A drone stands on four legs, and this is the long member of each. It leans outward by 20 degrees from the vertical.

Both ends sit in clamped bores of 16.1 mm, and the floors of the two bores are 409.6 mm apart. The upper one grips 31 mm, the lower one 16.5 mm. The skid's axis lies 394 mm beyond the upper bore's mouth, measured down the leg.

In the worst landing the skid pushes straight up with 216 N. The leg may spring but mustn't stay bent. It is the part most likely to be damaged in the field, so spares should be cheap. Grass, mud and spray mist are normal. We need 800 a year, as light as is sensible.

Because the leg leans, it bends more than it is pressed. At the upper mouth the moment is 216 N x 394 mm x sin 20° = 29 N m.

The bores fix the outside at 16 mm. A 1 mm wall has a section modulus of 166 mm³, so the stress is 175 MPa. 7075-T6 yields at about 500 MPa, which leaves something for landings worse than planned. A solid rod would weigh more than four times as much for 2.4 times the bending strength.

The tube is sawn square to 409.6 mm, so that it stands on both floors and passes the push along its wall. It has no holes: the clamps hold it, and nothing weakens it at the mouth. A spare is therefore a plain length of tube, about 54 g, anodised against the wet.

CAD program (CadQuery, mm):

```python
"""Strut."""

import math
import cadquery as cq

BODY_Z = 424                        # underside of the bottom plate
LEAN = 20
GEAR_D = 16
GEAR_WALL = 1
SOCKET_SEAT = 7
TEE_SEAT = 15.5
FOAM_D = 36
SKID_Z = FOAM_D / 2
LEG_L = (BODY_Z - SKID_Z) / math.cos(math.radians(LEAN))
STRUT_L = LEG_L - SOCKET_SEAT - TEE_SEAT
d = GEAR_D
wall = GEAR_WALL
length = STRUT_L

result = (
    cq.Workplane("YZ")
    .circle(d / 2)
    .circle(d / 2 - wall)
    .extrude(length)
)
```
